A power module takes its trigger signal through push-on plugs, and this is the terminal they grip. There are four in each module, so 40,000 a year.

Measure heights from the floor of the plug pocket. Above it, the terminal is a standard 2.8 x 0.8 mm blade. The plug's dimple snaps in at 7.8 mm, and the pocket's rim is at 10 mm. The floor, 2.5 mm of plastic moulded round the terminal, must hold it as plugs go on and off.

Below the floor is a hollow, later filled with silicone gel. Two of the four get a thin wire for the gate pulse, soldered there from underneath before the case goes onto its earthed base, 27.5 mm down. They must stand 4,000 V to that base. The hollow's outer wall is 2.1 mm from the blade's centre line; the wire comes from the opposite side.

One flat piece can be plug blade, anchor and solder tag, so I stamp it from 0.8 mm brass with no bends. Brass keeps the free blade stiff, and 4 µm of tin helps soldering.

The blade stands 9.5 mm high, 0.5 mm below the rim, where the pocket shields it. Its tip is chamfered 0.6 mm to lead the plug on, and a 1.2 mm hole takes the dimple.

A shoulder 4.4 mm wide and 1.3 mm high sits mid-floor, with 0.6 mm of plastic above and below. It takes both push and pull, which a straight strip would leave to the plastic's grip.

The tail reaches 18 mm down, with a wire hole at 16.5 mm. That brings the joint within 11 mm of the open underside for soldering, and still leaves 9.5 mm to the earthed base. The tail is offset 0.8 mm toward the wire, which doubles its gap to the outer wall to 1.5 mm.

The model, in FreeCAD:

```python
"""Control tab. Blade along +y from the pocket's floor, in which its shoulder is embedded. The tail reaches down into the hollow under the shroud."""

import FreeCAD as App
import Part
from FreeCAD import Vector

SOCKET_FLOOR = 2.5
TAB_W = 2.8
TAB_T = 0.8
TAB_H = 9.5
TAB_HOLE = 1.2
TAB_DETENT = 7.8
TAB_TAIL, TAB_EYE, TAB_SHOULDER_W, TAB_SHOULDER_H = 18, 16.5, 4.4, 1.3
TAIL_OFFSET = (TAB_W - TAB_SHOULDER_W) / 2

blade_x = TAB_W / 2
shoulder_x = TAB_SHOULDER_W / 2
tail_right = TAIL_OFFSET + TAB_W / 2
shoulder_bottom = -(SOCKET_FLOOR + TAB_SHOULDER_H) / 2
shoulder_top = shoulder_bottom + TAB_SHOULDER_H
c = 0.6  # chamfer at both ends

# The tail's left side is flush with the shoulder's
outline = [
    (-shoulder_x + c, -TAB_TAIL),
    (tail_right - c, -TAB_TAIL),
    (tail_right, -TAB_TAIL + c),
    (tail_right, shoulder_bottom),
    (shoulder_x, shoulder_bottom),
    (shoulder_x, shoulder_top),
    (blade_x, shoulder_top),
    (blade_x, TAB_H - c),
    (blade_x - c, TAB_H),
    (-blade_x + c, TAB_H),
    (-blade_x, TAB_H - c),
    (-blade_x, shoulder_top),
    (-shoulder_x, shoulder_top),
    (-shoulder_x, -TAB_TAIL + c),
]
points = [Vector(x, y, -TAB_T / 2) for x, y in outline]
tab = Part.Face(Part.makePolygon(points + points[:1])).extrude(Vector(0, 0, TAB_T))

for x, y in ((0, TAB_DETENT), (TAIL_OFFSET, -TAB_EYE)):
    tab = tab.cut(Part.makeCylinder(TAB_HOLE / 2, TAB_T + 2, Vector(x, y, -TAB_T / 2 - 1)))

result = tab
Part.show(result)
```
